- Backs the landing skid inside an aircraft's pod and ties the two skin halves together along the belly. Datum: x from the middle, y aft from the wing's leading edge, z up from the skid's sole.
- Skin: 1.2 mm thick, halves meeting at x = 0. Outside half width/belly: y −268: 38/15; y −130: 46/7; y 20: 43/11.
- Above: a 3 mm tray, underside at z 25, with 3.3 mm holes on the middle line at y −183 and −63.
- Straps, 20 wide and 1.2 thick, pass under the tray at y −200 and −125. Screw heads, 5.7 mm across, hang at x ±21, y −71.
- Other frames end at y −260 and begin again at y 30.
- Cooling air for the battery enters under the tray through a slot in the frame ahead, 20 × 6 mm with round ends, and rises through an opening in the tray, 40 wide from y −58 to 32.
- Two M2 × 8 skid screws come up at x ±6, y −238, heads seated at z 10.5.
- Landing: 2 J through a 5 mm cushion, so at least 400 N on average.
- Yearly need: 100.

The 400 N should reach the tray and the skin's sides, not just the thin belly. Seven ribs, each 2 mm thick, run the pod's full width and stand up to the tray. Shared evenly, each takes 57 N.

The ribs sit 40 mm apart from y −223. That spacing puts them at least 6 mm clear of both straps. A 2 mm spine links them along the middle and stops 3 mm below the tray, so the 1.2 mm straps pass over it.

Ribs solid from the belly to the tray would block the battery's cooling air, for which the slot ahead of them offers 112 mm². So each of the five ribs from y −223 to −63, ahead of the tray's opening, has two windows, 12 mm wide and 5 mm high, one on each side of the spine from 4 to 16 mm off the middle, at z 17 to 22. That opens 120 mm² in each rib.

Along the belly a strip 30 mm wide and 1.5 mm thick laps the joint between the skins and gives the glue its area. Two tapered pegs find the tray's holes, and two bosses take threaded inserts at z 18.5, where the skid screws end.

The ribs' curved edges follow the skin, and most of them differ. Printing in PA12 gives all of them in one piece without tooling.

The model, in CadQuery:

```python
"""Belly frame. It laps the belly seam over the skid, and its ribs carry a landing to the tray and the shells' sides."""

import math
import cadquery as cq

GLUE = 0.1  # bond line
PLAY = 0.2  # room round printed and laser-cut pieces
FIT = 0.3  # over the size of what is glued into a printed or laser-cut hole
PLY = 3
M2_CLEAR = 2.4
M2_INSERT = 3
POD = [(-268, 38, 15, 91), (-200, 43, 9, 101), (-130, 46, 7, 108), (-50, 46, 7, 108), (20, 43, 11, 105), (110, 32, 32, 99), (200, 18, 53, 90), (275, 10.6, 64.4, 85.6)]  # y, half width, belly, back
SEAM_Y, POD_END = POD[0][0], POD[-1][0]
FULLNESS, POD_DRAFT, POD_WALL = 2.5, 3, 1.2
PLUG_IN = 8
SKID_SCREW_X = 6
SKID_SCREW_Y = -238
SKID_SCREW_Z = 10.5
BELLY_HALF, BELLY_RIBS, BELLY_RIB, BELLY_PEG = 15, range(-223, 20, 40), 2, 3  # the frame that backs the skid
BELLY_PEGS, SKID_BOSS_TOP = (BELLY_RIBS[1], BELLY_RIBS[4]), SKID_SCREW_Z + 8
AIR_X, AIR_Z = (4, 16), (17, 22)  # the cooling air's windows, to each side of the spine
WING_BULKHEADS = (45, 131)
KEEL_FRONT = 30
LAP = 1.5
TRAY_Z = 25
LEFT, RIGHT = 1, -1


def tan(a):
    return math.tan(math.radians(a))


def blend(rows, at):
    """The rows' values at a place between them, on curves that never overshoot."""
    rates = [[(v - u) / (b[0] - a[0]) for u, v in zip(a, b)] for a, b in zip(rows, rows[1:])]
    slopes = [rates[0], *([2 * p * q / (p + q) if p * q > 0 else 0 for p, q in zip(a, b)] for a, b in zip(rates, rates[1:])), rates[-1]]
    k = min(max(sum(r[0] <= at for r in rows) - 1, 0), len(rows) - 2)
    h = rows[k + 1][0] - rows[k][0]
    t = (at - rows[k][0]) / h
    return [(1 + 2 * t) * (1 - t) ** 2 * a + t * (1 - t) ** 2 * h * p + t * t * (3 - 2 * t) * b + t * t * (t - 1) * h * q
            for a, b, p, q in zip(rows[k], rows[k + 1], slopes[k], slopes[k + 1])][1:]


def pod_section(y, half, z0, z1, fullness=FULLNESS):
    """The pod's outline at y, with draft to each side of the seam."""
    mid, high, edges = (z0 + z1) / 2, (z1 - z0) / 2, []
    lean = tan(POD_DRAFT) * half
    turns = [k * math.pi / 400 for k in range(401)]
    rise = [abs(math.sin(t)) ** (2 / fullness) if 0 < k < 400 else 0 for k, t in enumerate(turns)]
    for side in (LEFT, RIGHT):
        wide = side * half
        fine = [cq.Vector(wide * r, y, mid + (high - lean * r) * math.copysign(abs(math.cos(t)) ** (2 / fullness), math.cos(t))) for t, r in zip(turns, rise)]
        run = [0]
        for a, b in zip(fine, fine[1:]):
            run.append(run[-1] + (b - a).Length)
        points = [fine[0]]
        for k in range(1, 12):
            s = run[-1] * k / 12
            i = sum(r <= s for r in run) - 1
            points.append(fine[i] + (fine[i + 1] - fine[i]) * ((s - run[i]) / (run[i + 1] - run[i])))
        points.append(fine[-1])
        ways = [cq.Vector(way * wide, 0, -lean).normalized() * (run[-1] / 12) for way in (1, -1)]
        edges.append(cq.Edge.makeSpline(points, tangents=ways, parameters=list(range(13)), scale=False))
    return cq.Wire.assembleEdges(edges)


def pod_outline(y, wall):
    half, z0, z1 = blend(POD, y)
    rounding = min(max((y - WING_BULKHEADS[1]) / (POD_END - WING_BULKHEADS[1]), 0), 1)
    return pod_section(y, half - wall, z0 + wall, z1 - wall, FULLNESS + (2 - FULLNESS) * rounding)


def pod_body(wall):
    """The pod less a wall, which runs on a little past both ends."""
    return cq.Solid.makeLoft([pod_outline(SEAM_Y + (POD_END - SEAM_Y) * k / 27, wall) for k in range(-2, 29)])


span, top = (SEAM_Y + PLUG_IN + FIT, KEEL_FRONT - PLAY), TRAY_Z - GLUE
screws = [(side * SKID_SCREW_X, SKID_SCREW_Y) for side in (LEFT, RIGHT)]
room_length = KEEL_FRONT + 5 - SEAM_Y

sides = (
    cq.Workplane("XY", origin=(0, SEAM_Y, 0))
    .pushPoints([(side * (BELLY_HALF + 50) / 2, 0) for side in (LEFT, RIGHT)])
    .box(50 - BELLY_HALF, room_length, TRAY_Z + 5, centered=(True, False, False))
)
ribs = (
    cq.Workplane("XY", origin=(0, 0, -1))
    .pushPoints([(0, y) for y in BELLY_RIBS])
    .box(120, BELLY_RIB, TRAY_Z + 2, centered=(True, True, False))
)
# the spine passes under the straps
spine = cq.Workplane("XY", origin=(0, SEAM_Y, 0)).box(BELLY_RIB, room_length, TRAY_Z - 3, centered=(True, False, False))
screw_bosses = cq.Workplane("XY").pushPoints(screws).circle(6.4 / 2).extrude(SKID_BOSS_TOP)
peg_bosses = cq.Workplane("XY").pushPoints([(0, y) for y in BELLY_PEGS]).circle((BELLY_PEG + 2) / 2).extrude(TRAY_Z + 1)

room = (
    cq.Workplane(obj=pod_body(POD_WALL + GLUE + LAP))
    .union(sides)
    .cut(ribs)
    .cut(spine)
    .cut(screw_bosses)
    .cut(peg_bosses)
)

# the ribs ahead of the tray's opening let the battery's air through
windows = (
    cq.Workplane("XY", origin=(0, 0, AIR_Z[0]))
    .pushPoints([(side * sum(AIR_X) / 2, y) for side in (LEFT, RIGHT) for y in BELLY_RIBS[:5]])
    .box(AIR_X[1] - AIR_X[0], 2 * BELLY_RIB, AIR_Z[1] - AIR_Z[0], centered=(True, True, False))
)

frame = (
    cq.Workplane("XY", origin=(0, span[0], 0))
    .box(90, span[1] - span[0], top, centered=(True, False, False))
    .intersect(cq.Workplane(obj=pod_body(POD_WALL + GLUE)))
    .cut(room)
    .cut(windows)
)
for y in BELLY_PEGS:
    peg = cq.Solid.makeCone(BELLY_PEG / 2, BELLY_PEG / 2 - FIT, PLY - 0.5, cq.Vector(0, y, top), cq.Vector(0, 0, 1))
    frame = frame.union(cq.Workplane(obj=peg))

frame = (
    frame.copyWorkplane(cq.Workplane("XY", origin=(0, 0, SKID_BOSS_TOP)))
    .pushPoints(screws)
    .cboreHole(M2_CLEAR, M2_INSERT, 3, SKID_BOSS_TOP)
)

result = frame
```
